Quarter-turn latches hold down the lift-out decks of a survey catamaran, and each needs a cam that swings under a frame rail whose near edge is 34 mm from the latch's axis and whose far edge is at 64. The cam sits on a 6 mm square spindle under an M4 screw, beside a fixed stop lug that is centred directly opposite the rail, spans 30° between radii of 6.3 and 8 and is 3.8 high; its end takes a bought rubber cap for 16 x 4 mm flat. Half of the latches turn clockwise and half the other way, a capsize would hang 75 N on each, and the boats need 720 cams a year for salt water.

The cap sets the tongue at 16 x 4 mm. A reach of 48 laps the rail by 14, enough for the cap to bear fully.

The weakest section is beside the square hole, where 9.5 mm of width remains. With 75 N at the very tip the lever is 46.5 mm and the stress 138 MPa. Stainless 316 bears that and needs no coating that the spindle would wear through.

A 120° notch in the 20 mm hub runs round the 30° lug, so the cam turns exactly 90° and stops at both ends. The part is flat and the same from both faces: turned over, it serves the other hand, and one cut shape covers all 720.

The square is 6.2 mm, for an easy fit on the spindle. The cam is laser-cut, tumbled and passivated.

CAD program (build123d, mm):

```python
"""Deck cam."""

import math
from build123d import *

def sin(degrees):
    return math.sin(math.radians(degrees))


def cos(degrees):
    return math.cos(math.radians(degrees))


LATCH_SQUARE = 6
CAM_T, CAM_HUB, CAM_W, CAM_NOTCH_R, CAM_LUG = 4, 20, 16, 6, 30
DECK_CAM = 48


def profile(points, plane=Plane.XY):
    """A sketch through points. A third number is the radius of the arc that arrives there, clockwise if positive."""
    with BuildSketch(plane) as sketch:
        with BuildLine():
            for start, end in zip(points, points[1:] + points[:1]):
                if math.dist(start[:2], end[:2]) < 1e-6:
                    continue
                if len(end) == 3:
                    RadiusArc(start[:2], end[:2], end[2])
                else:
                    Line(start[:2], end)
        make_face()
    return sketch.sketch


def sector(inner, outer, start, end):
    """Part of a ring between two angles."""
    at = [(r * cos(a), r * sin(a)) for r, a in ((inner, start), (outer, start), (outer, end), (inner, end))]
    return [(*at[0], inner), at[1], (*at[2], -outer), at[3]]


def cam_plate(reach):
    """The tongue points along +x. Its notch lets it turn a quarter one way; turned over, the other way."""
    with BuildSketch() as sketch:
        Circle(CAM_HUB / 2)
        with Locations((reach / 2, 0)):
            RectangleRounded(reach, CAM_W, 5)
        add(profile(sector(CAM_NOTCH_R, CAM_HUB, 90 - CAM_LUG / 2, 180 + CAM_LUG / 2)), mode=Mode.SUBTRACT)
        Rectangle(LATCH_SQUARE + 0.2, LATCH_SQUARE + 0.2, mode=Mode.SUBTRACT)
    extrude(sketch.sketch, amount=CAM_T / 2, both=True)


with BuildPart() as cam:
    cam_plate(DECK_CAM)

result = cam.part
```
